Design the disc that closes one end of a glove box's antechamber. A central screw presses it onto an O-ring, and a crossbar then swings it aside.

- The flange has a 200 mm bore. Its O-ring groove runs from 210.6 to 223.8 mm diameter, and the ring seals at about 215. Shut, the disc lies 0.3 mm off the flange.
- The bar's pivot is 132 mm from the bore's axis. After a swing of 110° in the flange's plane, the disc must leave the bore clear.
- The bar's underside is 29.3 mm from the flange. The disc must back off at least 5 mm before it swings.
- A bronze retainer holds the screw's end to the disc. With its screw heads it stands 13 mm high. Its four M4 screws sit on a 29 mm pitch circle and reach 5 mm into the disc.
- Full vacuum may act on either face. In the worst case the screw pushes with 5.4 kN on a 20 mm circle at the centre.
- Argon or air; wiped with water and 70% ethanol.
- Yearly need: 400.

Two things fix the diameter. The disc must cover the groove's 223.8 mm, and it must clear the bore when swung. Its centre then lies 2 x 132 x sin 55° = 216.3 mm from the bore's axis, which allows a radius of 116.3. I take 232 mm across.

The screw's central push sets the thickness. With all of it taken at the O-ring, the centre of a 10 mm disc sees 6 x 5400 / (4π) x (1 + 1.3 ln(107.5 / 10)) / 10² = 105 MPa, before the local rise at the screw holes. The proof stress is about 210. At 6 mm it would be 293. With 10 mm the disc can still back off 6 mm under the bar.

The material is 304, cut as a laser blank, faced on the lathe for a flat sealing face, and passivated. The groove is in the flange, so this face stays plain and is easy to wipe.

The M4 holes are blind. They are threaded 6.1 mm deep and drilled to 7.5, which leaves 2.5 mm of metal and no leak path.

The part in OpenSCAD (millimetres):

```openscad
// Door.

$fn = 96;

DOOR_D = 232;
DOOR_T = 10;
DOOR_CHAMFER = 0.5;
RETAINER_PCD = 29;
DOOR_TAP = 6.1;
eps = 0.01;

// Round plate with both rims chamfered.
module plate(d, t, c) {
    hull() {
        cylinder(d = d - 2 * c, h = t, $fn = 360);
        translate([0, 0, c])
            cylinder(d = d, h = t - 2 * c, $fn = 360);
    }
}

// Blind thread, drilled two pitches deeper.
module tapped(d, pitch, top, depth) {
    translate([0, 0, top - depth])
        cylinder(d = d, h = depth + eps);
    translate([0, 0, top - depth - 2 * pitch])
        cylinder(d = d - pitch, h = depth + 2 * pitch + eps);
}

difference() {
    plate(DOOR_D, DOOR_T, DOOR_CHAMFER);
    for (k = [0:3])
        rotate([0, 0, 45 + 90 * k])
            translate([RETAINER_PCD / 2, 0, 0])
                tapped(4, 0.7, DOOR_T, DOOR_TAP);
}
```
